- Roof over the splitter plates of an arc chute in a 220 V DC circuit breaker. Hot gas must get out, but the short arcs between the plates must not join up above them.
- Datum: the middle of the roof. y runs along the stack.
- Below are an end horn and fifteen steel plates, each 2 thick, at a pitch of 5. The horn's middle is at y −41.5 and the last plate's at y 33.5. The plates' tops are 5 below the roof's underside.
- Behind the last plate stands the fixed contact's arc runner, from y 41.5 to 44.5, with its top 2.5 below the roof's underside. The last part arc burns between the two.
- Two cheeks, 2 thick and 44 apart, carry the roof. Each has two openings, 12.2 long and 2.2 high, centred at y ±22. Nothing may stand out beyond the cheeks.
- The space is free from y −44.5 to 44.5.
- Each part arc holds about 25 V.
- 3000 a year.

Each gap between plates gets its own outlet, and neighbouring outlets are kept apart.

The gap between the last plate and the arc runner, 7 wide, needs an outlet too. With slots between the plates alone, its gas would have to cross the last plate's top to the next slot, and there two part arcs could join. So a sixteenth slot lies over it, at y 38 and x 2.5 to 19.5.

- **Material:** GPO-3, a glass-polyester that insulates and resists arcs and tracking. A metal roof would offer the arcs a bridge across all the plates. It is cut from 2 mm sheet, which fits the 2.2 openings.
- **Slots:** sixteen, 3 wide and 17 long, each over the middle of a gap.
- **Left and right in turn:** in one row, slots at a pitch of 5 would leave only 2 mm of sheet between them. Alternated, two neighbours are at least 6.4 apart at their nearest ends, so the gas jets leave on opposite sides of the chute.
- **Outlet area:** 16 x 49.07 = 785 mm².
- **Body:** 44 x 88, filling the width between the cheeks and leaving 0.5 at each end.
- **Tabs:** two on each side, 12 long and 2 out. They end flush with the cheeks' outer faces.

The model, in build123d:

```python
"""Chute baffle."""

import math
from build123d import *

SIDES = (-1, 1)
CHUTE_W = 48
CHEEK_T = 2
ARC_PLATES = [139 + 5 * k for k in range(15)]
ARC_PLATE_T = 2
ARC_TAB = 12
HORN_Y = 134
UPPER_Y = 220  # back of the arc runner
RUNNER_T = 3
SCREEN_T = 2
BAFFLE_Y = 175.5
BAFFLE_LENGTH = 88


def polar(origin, radius, angle):
    return origin[0] + radius * math.cos(math.radians(angle)), origin[1] + radius * math.sin(math.radians(angle))


def heading(a, b):
    return math.degrees(math.atan2(b[1] - a[1], b[0] - a[0]))


O = (0, 0)


def outline(*corners):
    """A polygon; a third number rounds that corner."""
    stations = []
    for k, corner in enumerate(corners):
        here = Vector(*corner[:2])
        if len(corner) == 2:
            stations.append([here])
            continue
        a, b = ((Vector(*corners[n % len(corners)][:2]) - here).normalized() for n in (k - 1, k + 1))
        half, r = math.radians(a.get_angle(b)) / 2, corner[2]
        stations.append([here + a * (r / math.tan(half)), here + (a + b).normalized() * (r / math.sin(half) - r), here + b * (r / math.tan(half))])
    edges = []
    for this, following in zip(stations, stations[1:] + stations[:1]):
        if len(this) == 3:
            edges.append(Edge.make_three_point_arc(*this))
        if (this[-1] - following[0]).length > 1e-6:
            edges.append(Edge.make_line(this[-1], following[0]))
    face = Face(Wire(edges))
    return face if face.normal_at().Z > 0 else outline(*corners[::-1])


def span(u0, u1, v0, v1, r=0):
    return outline(*[(u, v, r) if r else (u, v) for u, v in ((u0, v0), (u1, v0), (u1, v1), (u0, v1))])


def rect(w, h, at=O, r=0):
    return span(at[0] - w / 2, at[0] + w / 2, at[1] - h / 2, at[1] + h / 2, r)


def slot(d, a, b):
    way = heading(a, b)
    ends = [[polar(p, d / 2, way + turn + k * 90) for k in range(3)] for p, turn in ((b, -90), (a, 90))]
    return Face(Wire([Edge.make_three_point_arc(*ends[0]), Edge.make_line(ends[0][2], ends[1][0]),
                      Edge.make_three_point_arc(*ends[1]), Edge.make_line(ends[1][2], ends[0][0])]))


def pad(across, start, end, *sketches, taper=0, mode=Mode.ADD):
    """Extrudes sketches from start to end; with a taper they narrow toward the end."""
    plane, sense = {"x": (Plane.YZ, 1), "y": (Plane.XZ, -1), "z": (Plane.XY, 1)}[across]
    plane, amount = plane.offset(sense * start), sense * (end - start)
    if not taper:
        return extrude([plane * s for s in sketches], amount, dir=plane.z_dir, mode=mode)
    drafted = [extrude(s, abs(amount), taper=taper, mode=Mode.PRIVATE) for s in sketches]
    return add([plane * (s if amount > 0 else s.mirror(Plane.XY)) for s in drafted], mode=mode)


def cut(across, start, end, *sketches, taper=0):
    pad(across, start, end, *sketches, taper=taper, mode=Mode.SUBTRACT)


gaps = [(a + b) / 2 - BAFFLE_Y for a, b in zip((HORN_Y, *ARC_PLATES), ARC_PLATES)]
gaps.append((ARC_PLATES[-1] + ARC_PLATE_T / 2 + UPPER_Y - RUNNER_T) / 2 - BAFFLE_Y)  # between the last plate and the arc runner
with BuildPart() as baffle:  # its slots lie left and right in turn, so that the part arcs can't join above the plates
    pad("z", -SCREEN_T / 2, SCREEN_T / 2, rect(CHUTE_W - 2 * CHEEK_T, BAFFLE_LENGTH), *[rect(CHUTE_W, ARC_TAB, (0, s * BAFFLE_LENGTH / 4)) for s in SIDES])
    cut("z", -SCREEN_T, SCREEN_T, *[slot(3, (SIDES[k % 2] * 4, y), (SIDES[k % 2] * 18, y)) for k, y in enumerate(gaps)])

result = baffle.part
```
